At the far end of a belt axis an idler pulley turns on a fixed 10 mm pin. We need the piece that holds the pin and lets a fitter tension the belt.

Zero is the pin's axis at mid-belt; "behind" is away from the carriage. The pulley is 39 over its flanges and 31 long. The piece stands on a flat 13 below the axis, which has M4 threads 18 behind and 21 to each side. Along the middle of the flat runs a channel 32 wide and 8.5 deep, which takes the underside of the pulley and the belt's lower run. Guide rails leave 53 mm of width. An end plate stands 39 behind, with clearance holes for M5 screws at axis height, 9 to each side. Above, keep under 20. The carriage comes to 30 in front.

The belt pulls forward with up to 1,200 N. Allow 3 mm of adjustment each way, and the setting must hold for months of reversing. 500 a year.

The pull passes from the pin through two arms to a wall behind the pulley, so a fork milled from one 6061-T6 block suits it. It is 51 wide, which leaves 1 mm to each rail, and 32 inside, 0.5 mm clear of each end of the pulley.

M5 screws through the end plate thread into the 13 mm back wall and draw the fork backward. The back stops 4 mm short of the plate, enough for the 3 mm of adjustment. Once set, M4 screws clamp the fork down through slots with 6 mm between end centres, so the tension does not rest on two screws alone.

Each arm is 9.5 thick and 23 high. Its weakest section, through the holes for the pin and its set screw, keeps about 103 mm²: 600 N / 103 mm² is 6 MPa. The pin's holes are reamed in line through both arms, and an M4 set screw from above holds the pin in each.

The model, in FreeCAD:

```python
"""Idler fork. Two screws pull it toward the end plate to tension the belt; two more lock it through the slots."""

import FreeCAD as App
import Part
from FreeCAD import Vector

PX = Vector(1, 0, 0)
NY = Vector(0, -1, 0)
PZ = Vector(0, 0, 1)
SIDES = (-1, 1)
CLEAR = {3: 3.4, 4: 4.5, 5: 5.5}
AXIS_Z = 40
LAND_Z = 27
IDLER_BEARING = (10, 22, 6)
FORK_W, FORK_INSIDE, FORK_FRONT, FORK_THROAT, FORK_BACK, FORK_TOP, FORK_R = 51, 32, -12, 22, 35, 10, 4.5
FORK_BOTTOM = LAND_Z - AXIS_Z
LOCK_X, LOCK_Y, TENSION_Y, TENSION_TRAVEL = 18, 21, 9, 3


def both_sides(flank):
    """An outline from its +y half."""
    return [*flank, *[(-p[0], *p[1:]) for p in reversed(flank)]]


def upright_edges(shape, xs):
    """The edges along z that stand at one of these x."""
    return [e for e in shape.Edges
            if e.BoundBox.ZLength > 1 and e.BoundBox.XLength < 1e-3 and e.BoundBox.YLength < 1e-3
            and any(abs(e.CenterOfMass.x - x) < 1e-3 for x in xs)]


def slot(x, y, travel, d):
    """A slot along x through the full height of the fork."""
    r = d / 2
    x0, x1, z = x - travel, x + travel, FORK_BOTTOM
    edges = [
        Part.LineSegment(Vector(x0, y - r, z), Vector(x1, y - r, z)).toShape(),
        Part.Arc(Vector(x1, y - r, z), Vector(x1 + r, y, z), Vector(x1, y + r, z)).toShape(),
        Part.LineSegment(Vector(x1, y + r, z), Vector(x0, y + r, z)).toShape(),
        Part.Arc(Vector(x0, y + r, z), Vector(x0 - r, y, z), Vector(x0, y - r, z)).toShape(),
    ]
    return Part.Face(Part.Wire(edges)).extrude(PZ * (FORK_TOP - FORK_BOTTOM))


def bore(way, point, d, depth, lead=0.0):
    """A plain hole into the face, with a lead-in or a countersink of 90 degrees at its mouth."""
    down = way * -1
    hole = Part.makeCylinder(d / 2, depth, point, down)
    if lead:
        hole = hole.fuse(Part.makeCone(d / 2 + lead, d / 2, lead, point, down))
    return hole


plan = [Vector(x, y, FORK_BOTTOM)
        for y, x in both_sides([(FORK_W / 2, FORK_BACK), (FORK_W / 2, FORK_FRONT), (FORK_INSIDE / 2, FORK_FRONT),
                                (FORK_INSIDE / 2, FORK_THROAT)])]
fork = Part.Face(Part.makePolygon(plan + plan[:1])).extrude(PZ * (FORK_TOP - FORK_BOTTOM))
fork = fork.makeFillet(FORK_R, upright_edges(fork, [FORK_THROAT]))
fork = fork.makeFillet(1, upright_edges(fork, [FORK_FRONT, FORK_BACK]))

for s in SIDES:
    fork = fork.cut(slot(LOCK_X, s * LOCK_Y, TENSION_TRAVEL, CLEAR[4]))
fork = fork.cut(bore(NY, Vector(0, -FORK_W / 2, 0), IDLER_BEARING[0], FORK_W, 0.3))
for s in SIDES:
    fork = fork.cut(bore(PX, Vector(FORK_BACK, s * TENSION_Y, 0), 5, FORK_BACK - FORK_THROAT))
for s in SIDES:
    fork = fork.cut(bore(PZ, Vector(0, s * LOCK_Y, FORK_TOP), 4, FORK_TOP))

result = fork.removeSplitter()
Part.show(result)
```
